A microscope's left coarse knob has to turn the gear carrier on the right. This part links them through the hollow focus pinion, and the fine-focus shaft runs inside it.

- Datum: the arm's middle on the shaft axis, right positive. Sizes in mm.
- Left knob's hub: bore 7, from -45 to -36, with an M4 set screw at -40.5.
- Fixed brass bush: bore 7, from -36 to -28.
- Pinion: bore 7.2 from -15 to +36, then 7 to +47.8. It turns against this part during fine focusing.
- Stainless link plate: bore 7, from +48 to +50, joined permanently.
- A spring washer presses on the left end at -60 with 10 N. A gear turns just beyond +51.
- Inside: a 2.96 shaft in two bought bushes, 3 x 4.5 x 6, one at each end.
- Torque: 1 N m when the left knob is forced.
- Greased, 5 to 40 °C.
- Quantity: 4,000 a year.

A shaft has to pass inside and a pinion has to turn outside, which leaves room only for a thin tube. I saw it from stainless steel 304 tube, 111 mm long, and grind the outside to 6.96 mm, a running fit in the 7 mm bores. The same steel as the link plate's welds to it readily.

The 4 mm bore clears the fine shaft by 0.5 mm all round. Only the ends are reamed, to 4.5 mm and 7 mm deep, for the two bushes.

A flat, 8 mm long and 3 mm from the axis, lies under the hub's set screw, so the knob doesn't depend on friction alone. It thins the wall to 1 mm, and this is the weakest section. At 1 N m the shear stress there is about 1,000 / (2 x 23 x 1) = 22 MPa, where 23 mm² is the area inside the wall's middle line. That is low for this steel.

Between the knob's screw and the plate the tube twists about 0.3° at that torque.

The part in CadQuery (millimetres):

```python
"""Coarse tube."""

import cadquery as cq

PLAY = 0.04
WAVE = 0.5

GEAR_STEP = 3
HUB_IN = 36
HUB_OUT = 45
GEARS_AT = 48
DIAL_AT = 60.5
TUBE_D, TUBE_BORE, TUBE_ENDS, TUBE_FLAT = 7, 4, (WAVE - DIAL_AT, GEARS_AT + GEAR_STEP), 3  # this tube ties the left coarse knob to the gear carrier
SHAFT_BUSH = (3, 4.5, 6)


def drill(d, depth):
    """A drill with its point, going up from the origin."""
    return (
        cq.Workplane("XZ")
        .polyline([(0, -1), (d / 2, -1), (d / 2, depth), (0, depth + 0.3 * d)])
        .close()
        .revolve(360, (0, 0, 0), (0, 1, 0))
    )


low, high = TUBE_ENDS
bush_bore = drill(SHAFT_BUSH[1], SHAFT_BUSH[2] + 1)

flat = cq.Workplane("XY", origin=(TUBE_FLAT, -TUBE_D, 0.5 - HUB_OUT)).box(
    TUBE_D - TUBE_FLAT, 2 * TUBE_D, HUB_OUT - HUB_IN - 1, centered=False
)

result = (
    cq.Workplane("XY", origin=(0, 0, low))
    .circle((TUBE_D - PLAY) / 2)
    .circle(TUBE_BORE / 2)
    .extrude(high - low)
    .cut(bush_bore.translate((0, 0, low)))
    .cut(bush_bore.rotate((0, 0, 0), (1, 0, 0), 180).translate((0, 0, high)))
    .cut(flat)
)
```
